An outdoor valve actuator has an opening for its emergency hand key, and this part keeps dust and dirt out of it. A gloved hand must be able to pull it and push it back without tools. The opening is 22 mm across in a 3 mm aluminium wall; behind the wall it widens to 24 mm, down to a shaft seal 6.5 mm below the outer face. In its middle a 15 mm hub turns at up to 470 rpm, ending 0.8 mm below that face, and must not be touched. The seal stops water round the hub only: the key's socket runs right through the hub to the bush that it turns on, and the bush's clearance of 0.02 mm a side opens into the gear case. The actuator must be watertight to IP67. The factory needs 2,000 a year.

A part that snaps in, gives way and comes out again by hand is best made of rubber. NBR stands grease from the gears, and compression moulding makes it in one piece.

The head is 47 mm across and 10 high, so a glove can grip its rim. A hollow skirt reaches 5.5 mm into the opening, 1 mm short of the seal. Behind the wall it swells to a bead of 23.4 mm, 0.7 mm a side more than the hole. That holds the plug, yet is small enough to strip from the mould and pull out by hand. Below the bead the skirt tapers to 21 mm to find the hole.

The hollow is at least 16.4 mm wide and goes 2 mm up into the head. The turning hub therefore has 0.7 mm of room at its side and 2.8 mm at its end.

The plug is a dust cap and can't be relied on to keep water out of the key's socket: in the hole its skirt is only 0.1 to 0.2 mm a side oversize, and it is off whenever the key is used. As drawn, water in the socket can seep through the bush into the gears. Before the actuator is made, the socket must be closed at its foot with a steel disc, 12 mm across and 0.8 mm thick, set in sealant in the 1 mm of room above the bush.

The model, in OpenSCAD:

```openscad
// Plug. A dust cap; its bead snaps in behind the cover's wall.

$fn = 96;

PLUG_D = 47;
PLUG_H = 10;
PLUG_HOLE = 22;
PLUG_SKIRT = 5.5;
PLUG_WALL = 3;

r = PLUG_HOLE / 2;

module plug() {
    rotate_extrude()
        polygon([
            [0, 2],
            [r - 2.8, 2],
            [r - 2.4, -PLUG_SKIRT],
            [r - 0.5, -PLUG_SKIRT],
            [r + 0.7, -PLUG_WALL - 0.5],
            [r + 0.1, -PLUG_WALL],
            [r + 0.2, 0],
            [PLUG_D / 2, 0],
            [PLUG_D / 2 - 0.2, PLUG_H - 2],
            [PLUG_D / 2 - 2.5, PLUG_H],
            [0, PLUG_H]
        ]);
}

plug();
```
